- Left end of a bar padlock's body. It holds the lock's round core and the post of its load-carrying bar.
- Datum: right face and core axis. A turning ring runs 0.15 mm from that face.
- Core: 15.94 mm diameter, ending 20 mm inside the face, with a groove on top. The bar must run in line with the groove.
- Dowel 4 × 10 from the back, 10 mm from the face, flush with the side.
- Post: centre 27.5 mm from the face; foot 9.6 mm square, shoulder 12.1 mm above the axis. Below it, a tenon 8.84 mm square with 2.6 mm corners and a 0.3 mm root fillet reaches 7 mm below the axis.
- A 4 mm cross rivet passes through the tenon at axis height, over a 15.5 mm square patch on each side.
- Body section to continue: 29 mm wide, sides 18 mm high, 18° roofs; radii 6 mm at ridges, 2.5 mm at eaves.
- Loads: 47 N·m from the post; 1 kN along the core.
- Dry indoor or sheltered use; dark iron look. 60 a year.

Everything here is a hole in one solid lump, so I mill it from mild steel bar, 53.5 mm long.

The core's seat is bored to 16 mm, which leaves 0.03 mm a side for copper brazing. The dowel hole is reamed to 3.98 mm for a press fit. The mortise is milled after brazing, clocked on the core's groove, so that the bar points true.

The mortise is 8.8 mm square, 0.04 mm under the tenon, and 0.5 mm deeper than its end. A 0.35 mm bevel clears the root fillet. At 47 N·m its walls bear about 6 × 47,000 / (8.8 × 19.1²) = 88 MPa, well under the steel's 235. Between mortise and seat stand 3.1 mm of metal.

A flat 10.1 mm long is cut across the ridge for the foot. The rivet hole is 4.2 mm. Round notches, 0.6 mm deep, decorate the left rim and need only a 1.5 mm cutter.

CAD program (FreeCAD, mm):

```python
"""Post block. X runs from its left end along the core's axis, so the brief's right face lies at X = 53.5; Z is up, +Y the back.

The sleeve in the names below is the brief's core.
"""

from math import cos, radians, sin, tan

import FreeCAD as App
import Part
from FreeCAD import Vector

BODY_W, BODY_SIDE, ROOF = 29, 18, 18
RIDGE_R, EAVE_R = 6, 2.5
POST_BLOCK_L = 53.5
NOTCH_D, NOTCH_DEPTH, NOTCH_PITCH = 1.5, 0.6, 2.8  # round-bottomed file notches
NOTCH_START = 1.075  # along the rim, from the ridge to the first notch
RIM_L = 1.5
SLEEVE_D = 16
SEAT_L = 20
DOWEL_HOLE = 3.98  # reamed under size, for a press fit
SEAT_DOWEL_X = POST_BLOCK_L - SEAT_L / 2  # drilled from the back
POST_X = 26
POST_SEAT = 12.1
POST_SEAT_W = 10.1
MORTISE, MORTISE_R, MORTISE_BEVEL = 8.8, 2.6, 0.35  # a rounded square, which aims the bar along the core
TENON_END = -7
MORTISE_L = POST_SEAT - TENON_END + 0.5
RIVET_HOLE = 4.2

X_AXIS, Y_AXIS, Z_AXIS = Vector(1, 0, 0), Vector(0, 1, 0), Vector(0, 0, 1)


def apex(width, side):
    return side / 2 + width / 2 * tan(radians(ROOF))


def section(width=BODY_W, side=BODY_SIDE):
    """The block's six-sided section, before its edges are rounded."""
    w, s, a = width / 2, side / 2, apex(width, side)
    corners = [(w, -s), (w, s), (0, a), (-w, s), (-w, -s), (0, -a)]
    return [Vector(0, y, z) for y, z in corners]


def edges_along(shape, axis):
    """The shape's straight edges that run along an axis."""
    return [
        e
        for e in shape.Edges
        if isinstance(e.Curve, (Part.Line, Part.LineSegment))
        and abs(e.tangentAt(e.FirstParameter).dot(axis)) > 0.999
    ]


def point_along(edges, distance):
    """The point at a distance along a chain of edges."""
    for edge in edges:
        if distance <= edge.Length:
            return edge.valueAt(edge.getParameterByLength(distance))
        distance -= edge.Length
    raise ValueError("distance runs past the end of the chain")


def rim_notches():
    """Cutter centres round the end of the post block."""
    out = NOTCH_D / 2 - NOTCH_DEPTH
    ridge_z = apex(BODY_W, BODY_SIDE) - RIDGE_R / cos(radians(ROOF))
    eave_y = BODY_W / 2 - EAVE_R
    eave_z = BODY_SIDE / 2 - EAVE_R * tan(radians(90 - ROOF) / 2)
    slope = 90 - ROOF

    def on_ridge(angle, side=1):
        t = radians(angle)
        return Vector(0, (RIDGE_R + out) * cos(t), side * (ridge_z + (RIDGE_R + out) * sin(t)))

    def on_eave(angle, side=1):
        t = radians(angle)
        return Vector(0, eave_y + (EAVE_R + out) * cos(t), side * (eave_z + (EAVE_R + out) * sin(t)))

    # half of the rim, from the upper ridge to the lower one
    curves = [
        Part.Arc(on_ridge(90), on_ridge(90 - ROOF / 2), on_ridge(slope)),
        Part.LineSegment(on_ridge(slope), on_eave(slope)),
        Part.Arc(on_eave(slope), on_eave(slope / 2), on_eave(0)),
        Part.LineSegment(on_eave(0), on_eave(0, -1)),
        Part.Arc(on_eave(0, -1), on_eave(slope / 2, -1), on_eave(slope, -1)),
        Part.LineSegment(on_eave(slope, -1), on_ridge(slope, -1)),
        Part.Arc(on_ridge(slope, -1), on_ridge(90 - ROOF / 2, -1), on_ridge(90, -1)),
    ]
    half = [curve.toShape() for curve in curves]
    length = sum(edge.Length for edge in half)
    count = 2 * round(length / NOTCH_PITCH / 2)
    places = [point_along(half, NOTCH_START + i * length / count) for i in range(count)]
    return [Vector(0, side * p.y, side * p.z) for side in (1, -1) for p in places]


corners = section()
block = Part.Face(Part.makePolygon(corners + corners[:1])).extrude(X_AXIS * POST_BLOCK_L)
ridges = [e for e in edges_along(block, X_AXIS) if abs(e.CenterOfMass.y) < 0.01]
block = block.makeFillet(RIDGE_R, ridges)
eaves = [e for e in edges_along(block, X_AXIS) if abs(e.CenterOfMass.y) > BODY_W / 2 - 0.01]
block = block.makeFillet(EAVE_R, eaves)
block = block.cut([Part.makeCylinder(NOTCH_D / 2, RIM_L, p, X_AXIS) for p in rim_notches()])

# the sleeve's seat
block = block.cut(
    Part.makeCylinder(SLEEVE_D / 2, SEAT_L, Vector(POST_BLOCK_L - SEAT_L, 0, 0), X_AXIS)
)
# the dowel's hole, from the lock's middle plane out to the back
block = block.cut(
    Part.makeCylinder(DOWEL_HOLE / 2, BODY_W, Vector(SEAT_DOWEL_X, 0, 0), Y_AXIS)
)

# the post's seat and mortise
block = block.cut(
    Part.makeBox(
        POST_SEAT_W, BODY_W, BODY_SIDE, Vector(POST_X - POST_SEAT_W / 2, -BODY_W / 2, POST_SEAT)
    )
)
mortise = Part.makeBox(
    MORTISE,
    MORTISE,
    MORTISE_L,
    Vector(POST_X - MORTISE / 2, -MORTISE / 2, POST_SEAT - MORTISE_L),
)
block = block.cut(mortise.makeFillet(MORTISE_R, edges_along(mortise, Z_AXIS)))
reach = MORTISE / 2 + 0.1
mouth = App.BoundBox(
    POST_X - reach, -reach, POST_SEAT - 0.1, POST_X + reach, reach, POST_SEAT + 0.1
)
block = block.makeChamfer(
    MORTISE_BEVEL, [e for e in block.Edges if mouth.isInside(e.CenterOfMass)]
)

block = block.cut(
    Part.makeCylinder(RIVET_HOLE / 2, 2 * BODY_W, Vector(POST_X, -BODY_W, 0), Y_AXIS)
)

result = block.removeSplitter()
Part.show(result)
```
